Thin leads run along one side of a stepper motor into the controller box behind it. They need a cover, for looks and against snagging; it carries nothing, though hands may brush it.

Datum: the motor's axis (y 0, z 0) and the front face of the box's lid (x 0).

- Motor: 42.3 mm square, 46 mm long. A plate closes the space at x 46.
- Leads: four of 0.9 mm leave the motor's side at x 9; three of 0.7 mm come from the plate at y 25, z 9. All have their plugs on already.
- Lid: 2 mm thick. The leads pass through a slot with a sharp edge, 6.3 mm wide, whose round end is centred at y 24.5, z 0. Holes of 2.4 mm at y 24.8, z ±6 take tapping screws of 2.2 × 6.5 mm from inside the box.
- Room: out to y 30.5.

200 a year.

The plugs are on already, so nothing can be threaded through a closed hole; the leads must be laid in from the side. The cover is therefore a trough, open toward the motor and at its far end.

It is 45.2 mm long, 8 mm deep and 24 mm high, with 1.2 mm walls, and stays 0.35 mm off the motor and 0.8 mm off the plate. The end at the lid is a solid block 6 mm thick with two 1.7 mm pilot holes, where the screws bite by 4.5 mm.

A bush of 5.8 mm stands 2 mm out of that block and lines the lid's sharp slot. Its 4 mm bore is open toward the motor, again so that the leads can be laid in.

Block, bush and thin trough in one piece, 200 times a year, suit printing in PA12 powder without a mould. The weak spot is the free end: it is held only at the lid, and a hard knock there breaks it first.

The model, in CadQuery:

```python
"""Lead cover. It lies along the motor from the front lid at x = 0, open toward the motor."""

import cadquery as cq

MOTOR_L = 46
LID_T = 2
COVER_IN, COVER_OUT, COVER_H, COVER_WALL, COVER_END = 21.5, 29.5, 24, 1.2, 6
COVER_SCREWS, COVER_PILOT = [(24.8, -6), (24.8, 6)], 1.7
LEAD_HOLE_AT = (24.5, 0)
BUSH_D = 5.8
BUSH_BORE = 4

length, depth = MOTOR_L - 0.8, COVER_OUT - COVER_IN

cover = (
    cq.Workplane("XY", origin=(0, COVER_IN, 0))
    .box(length, depth, COVER_H, centered=(False, False, True))
    .edges("|X and >Y")
    .fillet(1)
)
cavity = cq.Workplane("XY", origin=(COVER_END, COVER_IN, 0)).box(
    length, depth - COVER_WALL, COVER_H - 2 * COVER_WALL, centered=(False, False, True)
)
cover = cover.cut(cavity)

# this bush lines the hole in the lid
bush = cq.Workplane("YZ").center(*LEAD_HOLE_AT).circle(BUSH_D / 2).extrude(-LID_T)
bore = (
    cq.Workplane("YZ", origin=(-LID_T, 0, 0))
    .center(*LEAD_HOLE_AT)
    .circle(BUSH_BORE / 2)
    .extrude(LID_T + COVER_END)
)
# the leads are laid in from the motor's side, with their plugs on
slot = cq.Workplane("XY", origin=(-LID_T, LEAD_HOLE_AT[0] - depth, LEAD_HOLE_AT[1])).box(
    LID_T + COVER_END, depth, BUSH_BORE, centered=(False, False, True)
)
cover = cover.union(bush).cut(bore).cut(slot)

pilots = cq.Workplane("YZ").pushPoints(COVER_SCREWS).circle(COVER_PILOT / 2).extrude(COVER_END)
result = cover.cut(pilots)
```
